A link rod moves a robot's upper arm. At each end it swings on a pin between two lugs.

Positions along the pin, from the rod's middle:

- Lugs: 50 mm bores, from 55 to 95 mm on both sides.
- Rod bearing: inner ring 40 mm bore, 28 mm wide, centred. It must be clamped endways.
- From the far side comes a sleeve, 50 mm outside and 36 mm inside, which presses on the ring at +14 mm. Its bore ends at +76 mm, and an M16 screw through its head draws it in.
- Load: up to 60 kN across the pin, in either direction.
- The pin goes in from one side and comes out again for service.
- 200 a year.

The pin steps down from one end, so it slides in from one side. An 8 mm head, 64 mm across, stops against the lug. A length of 50 mm diameter fills the first bore and ends in a shoulder at −14 mm, where the bearing's ring rests. The 40 mm seat stops 1 mm short of the ring's far face, so the sleeve clamps the ring and not the step. A 36 mm stem enters the sleeve and ends at 73 mm, 3 mm before its floor. An M16 thread in its end takes the screw.

Two milled flats on the head, 55 mm apart, take a spanner that holds the pin while that screw is tightened or undone. With a round head nothing would hold it: the bearing lets the pin spin, and an M16 screw takes over 200 Nm. At the flats the head still reaches 2.5 mm past the edge of the lug's bore.

The worst section is the stem beside the bearing. If it bore everything, 30 kN × 61 mm over 4,580 mm³ would make 400 MPa. Quenched and tempered 42CrMo4 yields at about 650. I turn the pin from bar, with 0.04 mm of play in the lug.

The part in CadQuery (millimetres):

```python
"""Rod pin."""

import cadquery as cq

SIDES = (1, -1)  # left, right
LEAD_IN = 0.6
PLAY = 0.04

BEARING_BORE, BEARING_WIDTH = 40, 28  # BS2-2208
LUG_FACE = 95
PIN_D = 50
PIN_HEAD = (64, 8)
PIN_FLATS = 55  # across the head, for the spanner that holds the pin against its screw

PIN_END = LUG_FACE - 22
PIN_THREAD = (16, 28)
THREAD_PITCH = 2
THREAD_RUNOUT = 2  # pitches drilled past a blind thread

# head
pin = (
    cq.Workplane("XY", origin=(0, 0, -LUG_FACE - PIN_HEAD[1]))
    .circle(PIN_HEAD[0] / 2)
    .extrude(PIN_HEAD[1])
    .edges("%CIRCLE")
    .chamfer(LEAD_IN)
)

# stepped shank: (diameter, up to z)
z = -LUG_FACE
for d, top in [
    (PIN_D - PLAY, -BEARING_WIDTH / 2),
    (BEARING_BORE - PLAY / 2, BEARING_WIDTH / 2 - 1),
    (36 - PLAY, PIN_END),
]:
    pin = (
        pin.faces(">Z")
        .workplane(origin=(0, 0, z))
        .circle(d / 2)
        .extrude(top - z)
        .faces(">Z")
        .edges()
        .chamfer(LEAD_IN)
    )
    z = top

# flats for a spanner
flat_depth = (PIN_HEAD[0] - PIN_FLATS) / 2 + 1
flats = (
    cq.Workplane("XY", origin=(0, 0, -LUG_FACE - PIN_HEAD[1] / 2))
    .pushPoints([(s * (PIN_FLATS + flat_depth) / 2, 0) for s in SIDES])
    .box(flat_depth, PIN_HEAD[0], PIN_HEAD[1] + 2)
)
pin = pin.cut(flats)

# end thread
thread_d, thread_depth = PIN_THREAD
result = (
    pin.faces(">Z")
    .workplane(origin=(0, 0, PIN_END))
    .cboreHole(
        thread_d - THREAD_PITCH,
        thread_d,
        thread_depth,
        thread_depth + THREAD_RUNOUT * THREAD_PITCH,
    )
)
```
